On the outside of a robot's wrist, screw heads and a moving cable lie open in a flat aluminium face, and need a smooth cover that comes off for service and doesn't catch on costumes. Taking the wrist's bending axis as the origin, the face is 50 mm wide there and has a 26 mm round recess about the axis, from which an 8 mm wide cable groove runs toward the hand, to 33 mm from the axis. The screws lie below the face, but a cable clip 7.4 mm wide stands 1.3 mm above it, 17 mm from the axis. Away from the hand, the face ends in a round 25 mm from the axis. When the hand swings fully over to this side, its bracket passes just above the face and comes within 40.9 mm of the axis. Left and right wrists together need 100 a year.

A low pillow in the shape of a drop covers both the recess and the groove: 50 mm across round the axis, 36 mm across at the hand's end, with centres 22 mm apart. It ends 40 mm from the axis, only 0.9 mm short of the swinging bracket, so it is set flush with the face's round end when it is stuck on. It is the same on both sides of its long axis, so one piece fits either wrist.

It is 4.5 mm high, with its upper edge rounded to 3 mm so that cloth slides over it. The clip decides the inside: a hollow 14 mm wide and 3.3 mm deep runs along the cable's path, clears the clip by 2 mm, and leaves a 1.2 mm skin above.

At this number, resin printing gives the smooth round edge without a mould, and paint finishes it. The cover carries no load, so it is simply stuck to the face with removable double-sided tape, and has no screws of its own. For service, a thin plastic blade under the rim lifts it off, and fresh tape holds it again.

The model, in build123d:

```python
"""Wrist cover."""

import math
from build123d import *

WRIST_PLATE = (50, 36, 22)
ADD = Mode.ADD
CUT = Mode.SUBTRACT
WAY = {"x": (1, 0, 0), "y": (0, 1, 0), "z": (0, 0, 1)}


def across(axis, at):
    return {"x": Plane.YZ.offset(at), "y": Plane.XZ.offset(-at), "z": Plane.XY.offset(at)}[axis]


def polar(r, angles, centre=(0, 0)):
    return [(centre[0] + r * math.cos(math.radians(a)), centre[1] + r * math.sin(math.radians(a))) for a in angles]


def slot(axis, a, b, width, p, q, mode=CUT):
    with BuildSketch(across(axis, min(a, b))) as shape:
        SlotCenterPoint(((p[0] + q[0]) / 2, (p[1] + q[1]) / 2), q, width)
    return extrude(shape.sketch, abs(b - a), dir=WAY[axis], mode=mode)


def drop(axis, a, b, sizes, angle, mode=ADD):
    """A large and a small circle joined by their tangents, the small one toward angle."""
    large, small, apart = sizes
    lean = math.degrees(math.acos((large - small) / 2 / apart))
    tip, = polar(apart, (angle,))
    p, q = polar(large / 2, (angle + lean, angle + 180, angle - lean)), polar(small / 2, (angle - lean, angle, angle + lean), tip)
    with BuildSketch(across(axis, min(a, b))) as shape:
        with BuildLine():
            ThreePointArc(*p)
            Line(p[2], q[0])
            ThreePointArc(*q)
            Line(q[2], p[0])
        make_face()
    return extrude(shape.sketch, abs(b - a), dir=WAY[axis], mode=mode)


plate = WRIST_PLATE
height = 4.5
way = (14, 29)

with BuildPart() as cap:
    drop("z", 0, height, plate, 0)
    fillet(cap.edges().group_by(Axis.Z)[-1], height - 1.5)
    if way:
        slot("z", 0, height - 1.2, way[0], (0, 0), (way[1], 0))

result = cap.part
```
